Two M5 screws, 14.5 mm apart, clamp a copper contact to a floor of glass-filled nylon 2.5 mm thick. Each is tightened to 2 Nm, which pulls about 2 kN, and has a lock washer 9.2 mm across under its head. The floor stays warm in service and creeps, so this part must lie between washers and floor and keep the pressure on the plastic below 15 MPa. Measured from the midpoint between the screws, the walls of the well leave about 8.2 mm to each side and 13 mm towards the nearer end. The part is live but carries no load current. With two in each fuse base, 100,000 a year are needed, for dry indoor use.

Directly under the lock washers the nylon would see 2,000 N / 44 mm² = 45 MPa, three times what is allowed. One plate under both screws uses the floor between them as well.

At 16 × 25.5 mm, less its two holes, it bears on about 360 mm². The two screws together then press with 4,000 / 360 = 11 MPa. The size nearly fills the well, with a little play at the walls so that it drops in.

It is 2 mm mild steel, pierced and blanked in a two-station die, tumbled and zinc-plated. The 5.3 mm holes clear the M5 threads, and the corners are rounded to 2 mm. The plate is symmetrical, so it can be laid in either way round.

The model, in CadQuery:

```python
"""Pressure plate."""

import cadquery as cq

M5_CLEAR = 5.3
SCREW_YS = (49, 63.5)
SCREW_PITCH = SCREW_YS[1] - SCREW_YS[0]
SCREW_WELL = 17
PRESSURE_W, PRESSURE_L, PRESSURE_T, PRESSURE_R = SCREW_WELL - 1, SCREW_PITCH + 11, 2, 2

# Spreads the load of a contact's two screws, 2 N m each, to 11 MPa on the warm plastic
result = (
    cq.Workplane("XY")
    .box(PRESSURE_W, PRESSURE_L, PRESSURE_T, centered=(True, True, False))
    .edges("|Z")
    .fillet(PRESSURE_R)
    .faces(">Z")
    .workplane(origin=(0, 0, PRESSURE_T))
    .pushPoints([(0, -SCREW_PITCH / 2), (0, SCREW_PITCH / 2)])
    .hole(M5_CLEAR)
)
```
